An emergency stop button has to hang under the last beam of a pipe rack, where people at the far end can hit it. Its box is 68 mm square and 52 deep; above and below, a foot 24 wide reaches 52 mm from the middle, with holes for M6 screws 88 mm apart. The beam is a hollow section 80 mm wide, with its underside 580 above the floor. Somebody may strike the button with 500 N, square to the box's back. One goes on each machine, four a year.

A blow on the button is what this holder has to survive. It is a flat plate of 8 mm mild steel, cut by laser and welded by its upper edge under the beam, so it needs no bracket or bend.

The plate is 80 wide, 6 mm more than the box on either side, and 130 high. The box's feet take 104 of that, which leaves 13 mm above for the weld and 13 below.

The button's middle hangs 65 mm under the beam. A blow of 500 N there gives 32.5 N m at the upper edge. The corner radii leave 70 mm of that edge, and over its 747 mm³ that is 44 MPa.

Two M6 threads, 88 apart, go straight into the plate. Eight millimetres hold the screws without nuts, so the box can be changed from the front. The threads are masked for painting, and the corners have a 5 mm radius.

The model, in FreeCAD:

```python
"""Station plate. The origin is the button's middle, on the face that carries the box; y points up, and the beam's underside is at y = 65."""

import FreeCAD as App
import Part
from FreeCAD import Vector

STATION_HOLES = 88
STATION_PLATE = (80, 130, 8)


def make_station_plate():
    w, h, t = STATION_PLATE
    plate = Part.makeBox(w, h, t, Vector(-w / 2, -h / 2, -t))
    corners = [e for e in plate.Edges if abs(e.CenterOfMass.z + t / 2) < 1e-6]
    plate = plate.makeFillet(5, corners)
    holes = [
        Part.makeCylinder(6 / 2, t, Vector(0, y, -t))
        for y in (-STATION_HOLES / 2, STATION_HOLES / 2)
    ]
    return plate.cut(holes)


result = make_station_plate()
Part.show(result)
```
